Two floor conveyors are bolted to a palletizer's tower so that the gaps between their chains stay constant. Please design the lug on the tower's side.

It is welded on top of a 60 mm square floor tie and reaches out toward the conveyor. The M10 bolt lies 16 mm above the tie's top face. At the front it is 110 mm out from the tie's near side, at the rear only 50 mm. One part should serve both.

The conveyor's plate is 8 mm thick, with an upright slot, and lies flat against the lug. The bolt can only be reached from the plate's side. A cross tube passes 42 mm above the tie.

A pallet dragged between two conveyors pulls about 1.1 kN on each lug, along its length. The floor is wet. Four per machine, 48 a year.

A flat bar shape standing on edge does the job: 170 x 32 x 8 mm, laser-cut from stainless 304. Its height of 32 puts the hole at mid-height, 16 mm above the tie, and leaves 10 mm under the cross tube.

The hole sits 20 mm from one end, so 150 mm remain behind it. At the front, 110 mm of that bridge the gap and 40 mm lie on the tie for welding. At the rear the lug crosses the tie's full 60 mm and runs past it. That wastes a little metal but saves a second part.

Since only one side can be reached, the hole is tapped M10 through the 8 mm. A 16 mm bolt just fills plate and lug.

The pull of 1.1 kN on the section beside the thread, 8 x 22 = 176 mm², gives 6 MPa. The corners are rounded to 3 mm.

The model, in build123d:

```python
"""Hitch lug, drawn lying flat: the origin is the middle of the bolt hole, X runs toward the tie and Y is up when it is welded on."""

from build123d import *

Z = Vector(0, 0, 1)
LUG_T = 8
HITCH_H = 32
HITCH_L = 170


def corners(x0, x1, y0, y1):
    return [(x0, y0), (x1, y0), (x1, y1), (x0, y1)]


outline = corners(-20, HITCH_L - 20, -HITCH_H / 2, HITCH_H / 2)
t = LUG_T
holes = [(0, 0, 10)]
slots = ()
corner = 3

with BuildPart() as part:
    with BuildSketch() as sketch:
        Polygon(*outline, align=None)
        if corner:
            fillet(sketch.vertices(), corner)
        for x, y, d in holes:
            with Locations((x, y)):
                Circle(d / 2, mode=Mode.SUBTRACT)
        for a, b, width in slots:
            SlotCenterPoint((Vector(a) + Vector(b)) / 2, b, width, mode=Mode.SUBTRACT)
    extrude(amount=t, dir=Z)

result = part.part
```
